This part holds a small servo's motor, screw and sliding nut on a circuit board. We need 50,000 a year; moulds take two slides.

Datum: board top, centreline (x), gear-end edge (y); mm.
- Screw axis x −2.0, height 2.4. Bearings 3 × 1, inner rings 1.6 across, outer faces at y −0.35 and 17.05. The front one takes 4.6 N both ways.
- Nut 3.9 long, 2.4 wide, from 1.5 below the axis to 0.8 above, with a 0.8 wide fin rising to 3.0 above. Its middle travels y 3.8 to 12.9, with stops at least 0.5 beyond. It enters from below.
- Motor axis x 2.2, height 2.4; can 4.0 × 10.9, front at y 0.3, entering from behind with a 2.36 pinion.
- Board holes: 1.0 at (4.95, 1.8), (4.95, 8.25), (−4.55, 1.4), (−4.55, 14.8) for 0.8 screws reaching 1.7 up; 0.7 at (0.4, 1.2), (−0.1, 15.0) for location.
- Damp, up to 60 °C.

Two bearing seats, a nut channel and a motor bore all have to come out of a mould with two slides. The slides form the seats, 2.94 mm across for a press fit. The channel opens toward the board. Windows under two hoops let the core form their bore from below.

PA6 suits this, because it can be heat-staked and glued. A 0.3 mm rim closes to 2.5 mm over the front bearing: 4.6/(π × 3.0 × 0.3) = 1.6 MPa of shear at its root. Moulded closed, it would be 0.44 mm narrower than the seat, trap the slide and keep the bearing out. So it is moulded as an open collar of the same volume, 3.7 mm outside, 3.0 mm inside and 0.46 mm high, which is staked once the bearing is in; the hot punch rounds its outer edge by 0.15 mm. The shoulders behind the bearings open to 2.3 mm and clear the inner rings.

The slot is 14.2 × 1.0 mm, so the nut has 0.6 mm beyond each end of its travel and the fin 0.1 mm each side. The motor stops on a lip with a 2.7 mm round notch, which the pinion passes. Notches in the hoops take adhesive. Four bosses have 0.65 mm pilot holes, and two 0.6 mm pegs locate the frame.

The model, in build123d:

```python
"""Frame."""

import math
from build123d import *

BOARD_W = 16.9
MODULE = 0.2
PINION_TEETH, GEAR_TEETH = 9, 33
CENTRES = MODULE * (PINION_TEETH + GEAR_TEETH) / 2
SCREW_X, AXIS_H = -2.0, 2.4
MOTOR_X = SCREW_X + CENTRES
DRAFT, LEAD_IN = 1, 0.1
STROKE, OVERRUN = 9.1, 0.6  # the walls lie further out than the 0.5 that the slider coasts when braked from full speed
SLIDER_L = 3.9
SLOT_L, SLOT_W = STROKE + 2 * OVERRUN + SLIDER_L, 1.0
END_WALL = 1.6
FRAME_Y0 = -0.35
SLOT_Y0 = FRAME_Y0 + END_WALL
SLOT_Y1 = SLOT_Y0 + SLOT_L
FRAME_Y1 = SLOT_Y1 + END_WALL
SLOT_MID = (SLOT_Y0 + SLOT_Y1) / 2
GUIDE_W, GUIDE_H, GUIDE_R = 4.2, 3.9, 0.8
CHANNEL_W, CHANNEL_H, CHANNEL_R = 2.8, 3.4, 0.3  # open toward the board
HOUSING_R, HOUSING_BLEND = 2.0, 0.5
SHOULDER_D = 2.3  # clears the bearings' inner rings
RIM_D, RIM_BORE, RIM_H = 3.7, 3.0, 0.46  # moulded open; heat-staked over the front bearing's outer ring, to a bore of 2.5 and a height of 0.3
PLINTH_X, PLINTH_H, PLINTH_R = 0.35, 1.2, 0.2
CRADLE_X, CRADLE_Y1, CRADLE_H = 4.85, 10.8, 1.7
SEAT_H = 2.1
LIP_NOTCH_D = 2.7
CORNER_R, ROOT_R = 0.3, 0.15
HOOPS = [(2.7, 4.0), (6.3, 7.8)]
WINDOWS, WINDOW_DRAFT = [(2.5, 4.5), (5.3, 8.0)], 3  # under the hoops; their ends lean, as the mould's halves shut on them
CROWN_H, CROWN_R, CROWN_SHOULDER = 5.35, 1.2, 40  # the arch leaves its circle at the shoulder angle
NOTCH_W, NOTCH_H, NOTCH_R = 1.3, 4.75, 0.3
BOSS_D, PILOT_D = 1.7, 0.65
BOSSES = [(4.95, 1.8), (4.95, 8.25), (-4.55, 1.4), (-4.55, 14.8)]
PEG_D = 0.6
PEG_L = 0.6
PEGS = [(0.4, 1.2), (-0.1, 15.0)]  # locate the frame on the board
BEARING_D = 3.0
BEARING_W = 1.0
BEARING_PRESS = 0.06
MOTOR_D = 4.0
MOTOR_Y = 0.3
BORE_R = MOTOR_D / 2 + 0.02
FROM_BASE = (Align.CENTER, Align.CENTER, Align.MIN)
FROM_TOP = (Align.CENTER, Align.CENTER, Align.MAX)
UPRIGHT = (Align.CENTER, Align.MIN)
LEAN = math.tan(math.radians(DRAFT))


def across(y):
    """The sketch plane (x, height) at y; a negative extrusion runs toward the tail."""
    return Plane.XZ.offset(-y)


def polar(radius, angle):
    return radius * math.cos(angle), radius * math.sin(angle)


def hoop_bore():
    """The motor's bore, with the notch for adhesive above it."""
    with BuildSketch() as bore:
        with Locations((MOTOR_X, AXIS_H)):
            Circle(BORE_R)
            RectangleRounded(NOTCH_W, NOTCH_H - AXIS_H, NOTCH_R, align=UPRIGHT)
    return bore.sketch


def guide_channel():
    """The room in which the slider's nut runs."""
    with BuildPart() as channel:
        with BuildSketch():
            with Locations((SCREW_X, SLOT_MID)):
                Rectangle(CHANNEL_W, SLOT_L + 2 * CHANNEL_H * LEAN)
        extrude(amount=CHANNEL_H, taper=DRAFT)
        fillet(channel.edges().filter_by(Axis.Y).group_by(Axis.Z)[-1], CHANNEL_R)
    return channel.part


def hoop_wedge(y0, y1, draft=DRAFT):
    """All that lies between the two drafted sides of a hoop, or of its window."""
    with BuildPart() as wedge:
        with BuildSketch(Plane.YZ):
            with Locations(((y0 + y1) / 2, 0)):
                Trapezoid(y1 - y0, CROWN_H + 1, 90 - draft, align=UPRIGHT)
        extrude(amount=BOARD_W, both=True)
    return wedge.part


def hoop_arch(y0, y1):
    """A solid arch over the motor, from the cradle's wall to the guide."""
    outer_r = CRADLE_X - MOTOR_X - AXIS_H * LEAN
    slope = math.tan(math.radians(CROWN_SHOULDER))
    out, up = polar(outer_r, math.radians(CROWN_SHOULDER))
    side, shoulder = (MOTOR_X + outer_r, AXIS_H), (MOTOR_X + out, AXIS_H + up)
    crown = out - (CROWN_H - AXIS_H - up) * slope
    root_x = SCREW_X + CHANNEL_W / 2
    root_h = CROWN_H - (MOTOR_X - crown - root_x) * slope
    with BuildPart() as hoop:
        with BuildSketch(across(y0)) as arch:
            with BuildLine():
                Polyline(shoulder, (MOTOR_X + crown, CROWN_H), (MOTOR_X - crown, CROWN_H), (root_x, root_h), (root_x, 0), (CRADLE_X, 0), side)
                RadiusArc(side, shoulder, -outer_r)
            make_face()
            fillet(arch.vertices().group_by(Axis.Y)[-1], CROWN_R)
        extrude(amount=y0 - y1)
        add(hoop_wedge(y0, y1), mode=Mode.INTERSECT)
    return hoop.part


def hoop_window(y0, y1):
    """The opening under a hoop, up to the motor's axis."""
    with BuildPart() as window:
        with Locations((MOTOR_X, (y0 + y1) / 2, 0)):
            Box(2 * BORE_R, y1 - y0, AXIS_H, align=FROM_BASE)
        add(hoop_wedge(y0, y1, WINDOW_DRAFT), mode=Mode.INTERSECT)
    return window.part


def ledge(x, height):
    """The section of a wall that stands out from the guide to x."""
    return Polygon((SCREW_X, 0), (x, 0), (x - height * LEAN, height), (SCREW_X, height), align=None)


def boss_outline(stand_off):
    """A screw boss, its centre stand_off from the wall on its -x side, into which it is blended."""
    with BuildSketch() as boss:
        Circle(BOSS_D / 2)
        with Locations((-stand_off, 0)):
            Rectangle(BOSS_D / 2, BOSS_D + 4 * CORNER_R, align=(Align.MAX, Align.CENTER))
        fillet(boss.vertices().filter_by(lambda v: math.isclose(v.X, -stand_off) and abs(v.Y) < BOSS_D / 2), CORNER_R)
    return boss.sketch


def frame_body():
    """The frame without the rim round its front bearing."""
    with BuildPart() as frame:
        # cradle, with its taller seat at the front
        for height, y in ((CRADLE_H, CRADLE_Y1), (SEAT_H, sum(HOOPS[0]) / 2)):
            with BuildSketch(across(FRAME_Y0)):
                ledge(CRADLE_X, height)
            extrude(amount=FRAME_Y0 - y)
        corners = [e for e in frame.edges().filter_by_position(Axis.X, CRADLE_X - 0.1, CRADLE_X) if e.center().Y in (FRAME_Y0, CRADLE_Y1)]
        fillet(corners, CORNER_R)
        # guide
        with BuildSketch(across(FRAME_Y0)) as guide:
            with Locations((SCREW_X, 0)):
                Trapezoid(GUIDE_W, GUIDE_H, 90 - DRAFT, align=UPRIGHT)
            fillet(guide.vertices().group_by(Axis.Y)[-1], GUIDE_R)
        extrude(amount=FRAME_Y0 - FRAME_Y1)
        # a round housing at each end, which fades into the flat top
        for y, way in ((FRAME_Y0, 1), (FRAME_Y1, -1)):
            with BuildSketch(Plane.XY.offset(AXIS_H)):
                with Locations((SCREW_X, y)):
                    Polygon((0, 0), (HOUSING_R, 0), (HOUSING_R, way * (END_WALL - HOUSING_BLEND)), (GUIDE_H - AXIS_H - 0.1, way * END_WALL), (0, way * END_WALL), align=None)
            revolve(axis=Axis((SCREW_X, 0, AXIS_H), (0, 1, 0)))
        # plinth along the guide
        with BuildSketch(across(CRADLE_Y1)) as plinth:
            ledge(PLINTH_X, PLINTH_H)
            fillet(plinth.vertices().group_by(Axis.Y)[-1].sort_by(Axis.X)[-1], PLINTH_R)
        extrude(amount=CRADLE_Y1 - FRAME_Y1)
        fillet(frame.edges().filter_by(Axis.Y).filter_by(lambda e: math.isclose(e.center().Z, PLINTH_H)).sort_by(Axis.X)[0], ROOT_R)
        for y0, y1 in HOOPS:
            add(hoop_arch(y0, y1))
        for x, y in BOSSES:
            wall_x, turn = (CRADLE_X, 0) if x > 0 else (SCREW_X - GUIDE_W / 2, 180)
            extrude(Location((x, y), turn) * boss_outline(abs(x - wall_x)), CRADLE_H, taper=DRAFT)
        with Locations(*PEGS):
            Cylinder(PEG_D / 2, PEG_L, align=FROM_TOP)
        chamfer(frame.edges().group_by(Axis.Z)[0], LEAD_IN)
        # motor bore up to the lip, and the windows under the hoops
        extrude(across(MOTOR_Y) * hoop_bore(), MOTOR_Y - CRADLE_Y1, mode=Mode.SUBTRACT)
        with BuildSketch(across(FRAME_Y0)):
            with Locations((MOTOR_X, AXIS_H)):
                Circle(LIP_NOTCH_D / 2)
        extrude(amount=FRAME_Y0 - MOTOR_Y, mode=Mode.SUBTRACT)
        for y0, y1 in WINDOWS:
            add(hoop_window(y0, y1), mode=Mode.SUBTRACT)
        # channel, slot, bearing seats and pilot holes
        add(guide_channel(), mode=Mode.SUBTRACT)
        with Locations((SCREW_X, SLOT_MID, AXIS_H)):
            Box(SLOT_W, SLOT_L, GUIDE_H, align=FROM_BASE, mode=Mode.SUBTRACT)
        for y, way in ((FRAME_Y0, -1), (FRAME_Y1, 1)):
            with Locations(Plane((SCREW_X, y, AXIS_H), z_dir=(0, way, 0))):
                CounterBoreHole(SHOULDER_D / 2, (BEARING_D - BEARING_PRESS) / 2, BEARING_W, END_WALL)
        with Locations(Plane((SCREW_X, FRAME_Y1, AXIS_H), z_dir=(0, 1, 0))):
            Cone(BEARING_D / 2 - LEAD_IN, BEARING_D / 2 + LEAD_IN / 2, 1.5 * LEAD_IN, align=FROM_TOP, mode=Mode.SUBTRACT)
        with Locations(*BOSSES):
            Cylinder(PILOT_D / 2, SEAT_H, align=FROM_BASE, mode=Mode.SUBTRACT)
            Cone(PILOT_D / 2 + LEAD_IN, PILOT_D / 2, LEAD_IN, align=FROM_BASE, mode=Mode.SUBTRACT)
    return frame.part


with BuildPart() as frame:
    add(frame_body())
    with BuildSketch(across(FRAME_Y0)):
        with Locations((SCREW_X, AXIS_H)):
            Circle(RIM_D / 2)
            Circle(RIM_BORE / 2, mode=Mode.SUBTRACT)
    extrude(amount=RIM_H)

result = frame.part
```
